Each leaf chain in a telescopic fork ends at an adjustable pull rod, which is the part wanted here. The rod passes through a 12.5 mm hole in a fixed steel arm up to 24 mm thick. With a new chain, the chain's end pin lies 52 mm in front of the arm, and the rod must be able to draw it back by at least two chain pitches, 25.4 mm. That pin is 4.45 mm thick, passes through link plates 3.2 mm thick in all, and has 7.4 mm between its head and its clip. The pull reaches 1.8 kN in work and 7.3 kN in a collision. It works in grease at −30 °C, and 800 are needed a year.

A threaded rod with a nut on each side of the arm sets the chain and locks it. I turn it from 12 mm 42CrMo4 and mill the fork into the same bar, so there is no joint in the load path.

The fork's slot is 3.5 mm wide and 13 mm deep. Reliefs outside the prongs bring them to 7.4 mm over both, so that the pin's head and clip lie within the bar's diameter. At the pin's hole the two prongs keep about 24 mm², and 7.3 kN gives roughly 310 MPa. This is the weakest section and the reason for alloy steel.

The rod is 95 mm long, with 76 mm of M12 thread. With a new chain, 39 mm of thread stand in front of the arm. Less a nut of 10.8 mm, that leaves 28 mm of travel. Behind a 24 mm arm, 13 mm remain for the second nut.

The part in CadQuery (millimetres):

```python
"""Tensioner. z runs from the fork's end along the rod; with a new chain, the front of the arm lies at z = 58."""

import cadquery as cq

CLEVIS_W, CLEVIS_SLOT, CLEVIS_DEPTH, CLEVIS_PIN, CLEVIS_HOLE = 7.4, 3.5, 13, 6, 4.5  # over both prongs, slot's width and depth, pin's place from the end, and its hole; the pin's head and clip stay within the bar's diameter
BOLT_D = 12
BOLT_L = 95


def cut_fork(part):
    """Cuts a chain's fork into the part, from the plane of its end inward: the slot, and a relief on either side."""
    slots = (
        cq.Workplane("XY")
        .rarray((CLEVIS_W + CLEVIS_SLOT) / 2, 1, 3, 1)
        .rect(CLEVIS_SLOT, 2 * BOLT_D)
        .extrude(CLEVIS_DEPTH)
    )
    return part.cut(slots)


bolt = (
    cq.Workplane("XY")
    .circle(BOLT_D / 2)
    .extrude(BOLT_L)
    .faces("<Z")
    .chamfer(0.5)
    .faces(">Z")
    .chamfer(1.2)
)
bolt = cut_fork(bolt)

pin_hole = (
    cq.Workplane("YZ", origin=(0, 0, CLEVIS_PIN))
    .circle(CLEVIS_HOLE / 2)
    .extrude(BOLT_D, both=True)
)
bolt = bolt.cut(pin_hole)

result = bolt
```
